A small self-propelled welding carriage runs on four wheels, on bare steel plate or along a guide strip. This part is the running surface of one wheel.

- Wheel hub: aluminium rim, 84 mm diameter and 26 mm wide, edges broken by 0.5 mm.
- The axle's centre is 61 mm above the plate.
- Guide strip: a tapered rib lying on the plate under the middle of the wheel, 4 mm high, 7 mm wide at its foot and 3.5 mm at its top. The wheel must follow it while still carrying its load on the plate.
- Load: up to 430 N on one wheel. Drive torque: up to 50 N m if one wheel takes it all.
- Speed: 1.5 m/min.
- Plate at up to 80 °C, with oil, flux dust and mill scale.
- 1,200 a year.

The tyre has to grip oily, warm plate and carry torque into a smooth rim. I choose nitrile rubber, which stands oil and 80 °C, and mould it straight onto the hub so that the bond drives it. At 50 N m the bond carries 1,190 N over 6,860 mm², or 0.17 MPa, so no ribs or keys are needed.

The axle height fixes the outside at 122 mm, which leaves 19 mm of rubber. The tyre is as wide as the hub, 26 mm, and reaches over the hub's broken edges.

A groove in the middle takes the guide strip. It is 5 mm deep, 1 mm more than the rib's height, so the tread meets the plate first. Under full load the rubber flattens, and the groove's floor may then touch the rib; that is to be tested. It is about 8 mm wide at the tread and 4 mm at its floor, which leaves half a millimetre or more on each side of the rib. The lands beside it carry the load, with 2 mm radii at the outer edges.

The model, in CadQuery:

```python
"""Tyre."""

import cadquery as cq

WHEEL_D = 122
WHEEL_W = 26
HUB_D = 84

tyre = (
    cq.Workplane("XZ")
    .moveTo(HUB_D / 2, 0.5)
    .lineTo((HUB_D - 1) / 2, 0)
    .lineTo(WHEEL_D / 2 - 2, 0)
    .tangentArcPoint((WHEEL_D / 2, 2), relative=False)
    .lineTo(WHEEL_D / 2, WHEEL_W - 2)
    .tangentArcPoint((WHEEL_D / 2 - 2, WHEEL_W), relative=False)
    .lineTo((HUB_D - 1) / 2, WHEEL_W)
    .lineTo(HUB_D / 2, WHEEL_W - 0.5)
    .close()
    .revolve(360, (0, 0), (0, 1))
)

# groove that straddles the guide strip
groove = (
    cq.Workplane("XZ")
    .polyline([
        (WHEEL_D / 2 + 1, 8.5),
        (WHEEL_D / 2 - 5, 11),
        (WHEEL_D / 2 - 5, WHEEL_W - 11),
        (WHEEL_D / 2 + 1, WHEEL_W - 8.5),
    ])
    .close()
    .revolve(360, (0, 0), (0, 1))
)

result = tyre.cut(groove)
```
